In a robot hand, small hinge pins are put in from one side and must be kept from sliding back out. This part closes their open end.

- Four of the pins are 2.5 mm thick and one is 3 mm. Each has an M1.6 × 0.35 thread in its end, usable to a depth of 4.2 mm. The first 1 mm is counterbored to 1.65 mm.
- Round the pin's end is a recess 4.3 mm across. On four of the five it is 0.7 mm deep, and a moving part passes close by, so nothing may stand out of it.
- Tightened to 0.05 N m with threadlocker, and removable with a common small driver.
- Side loads stay in the pin; only light axial loads arrive here.
- Indoors, in view, so it must not rust.
- 2,500 a year, five in each hand.

Standard M1.6 cap heads are 1.6 mm high and would stand out of a 0.7 mm recess. This screw is therefore turned specially, from 303 stainless, with a flat head 4.1 mm across and 0.7 mm high. It sits flush, and overlaps even the 3 mm pin by 0.55 mm all round.

A six-lobe T5 recess, 0.45 mm deep, takes the driver. It needs less depth than a hexagon and leaves 0.25 mm of floor.

Under the head a plain land, 0.8 mm long, centres the screw in the pin's counterbore. A relief groove follows, and then 2.1 mm of thread, which is six turns.

The groove is the weakest section, at 1.15 mm. Tightening to 0.05 N m pulls with about 0.05 / (0.2 × 0.0016) = 156 N, or 150 MPa there. About half the torque also twists the groove, with 16 × 25 / (π × 1.15³) = 84 MPa. Together that is √(150² + 3 × 84²) = 209 MPa, about where annealed 303 yields. The screw must therefore be turned from cold-drawn 303 bar, which bears at least 400 MPa. The whole screw is 3.6 mm long under its head, so it never bottoms in the thread.

The model, in build123d:

```python
"""Small pivot screw."""

import math
from build123d import *

CUT = Mode.SUBTRACT
PITCH = {1.6: 0.35, 2: 0.4, 2.5: 0.45, 9: 0.5}  # of each thread, by its diameter
HEAD_D = 5.4
SMALL_HEAD_D = 4.1
HEAD_H = 0.7
SCREW_D, SCREW_L, SCREW_LAND = 1.6, 3.6, 0.8
STAR_D, STAR_ROOT_D, STAR_DEPTH = 1.45, 1.05, 0.45  # six-lobe recess T5


def outline(points):
    """A face through corners (u, v), or (u, v, radius) where they are rounded."""
    if sum(a[0] * b[1] - a[1] * b[0] for a, b in zip(points, points[1:] + points[:1])) < 0:
        points = points[::-1]
    corners = []
    for before, point, after in zip(points[-1:] + points[:-1], points, points[1:] + points[:1]):
        at, radius = Vector(*point[:2]), point[2] if len(point) > 2 else 0
        back, on = (Vector(*before[:2]) - at).normalized(), (Vector(*after[:2]) - at).normalized()
        half = math.acos(max(-1, min(1, back.dot(on)))) / 2
        reach = radius / math.tan(half)
        corners.append((at + back * reach, at + (back + on).normalized() * (radius / math.sin(half) - radius), at + on * reach) if radius else (at,))
    edges = []
    for corner, following in zip(corners, corners[1:] + corners[:1]):
        if len(corner) == 3:
            edges.append(Edge.make_three_point_arc(*corner))
        if (corner[-1] - following[0]).length > 1e-6:
            edges.append(Edge.make_line(corner[-1], following[0]))
    return Face(Wire(edges))


def plan(face, z=0):
    return Plane.XY.offset(z) * face


def turned(profile, at=(0, 0, 0), way=(0, 0, 1)):
    """A solid of revolution from corners (diameter, length)."""
    return Plane(at, z_dir=way) * Solid.revolve(Plane.XZ * outline([(d / 2, z) for d, z in profile]), 360, Axis.Z)


def star():
    """Corners of the six-lobe recess."""
    radii = [STAR_D / 2, STAR_D / 2 - 0.07, STAR_ROOT_D / 2, STAR_D / 2 - 0.07]
    return [(radii[k % 4] * math.cos(k * math.pi / 12), radii[k % 4] * math.sin(k * math.pi / 12)) for k in range(24)]


SCREW_HEADS = {"Pivot screw": HEAD_D, "Small pivot screw": SMALL_HEAD_D}


def head_profile(d):
    return [(0, -HEAD_H), (d - 0.3, -HEAD_H), (d, 0.15 - HEAD_H), (d, 0)]


def screw_profile(name):
    neck, relief = SCREW_D - 0.45, 2 * PITCH[SCREW_D]
    return [*head_profile(SCREW_HEADS[name]), (SCREW_D, 0), (SCREW_D, SCREW_LAND), (neck, SCREW_LAND), (neck, SCREW_LAND + relief), (SCREW_D, SCREW_LAND + relief), (SCREW_D, SCREW_L - 0.25), (SCREW_D - 0.5, SCREW_L), (0, SCREW_L)]


def make_pivot_screw(name):
    with BuildPart() as screw:
        add(turned(screw_profile(name)))
        extrude(plan(outline(star()), -HEAD_H), STAR_DEPTH, mode=CUT)
    return screw.part


pivot_screw, small_screw = map(make_pivot_screw, SCREW_HEADS)

result = small_screw
```
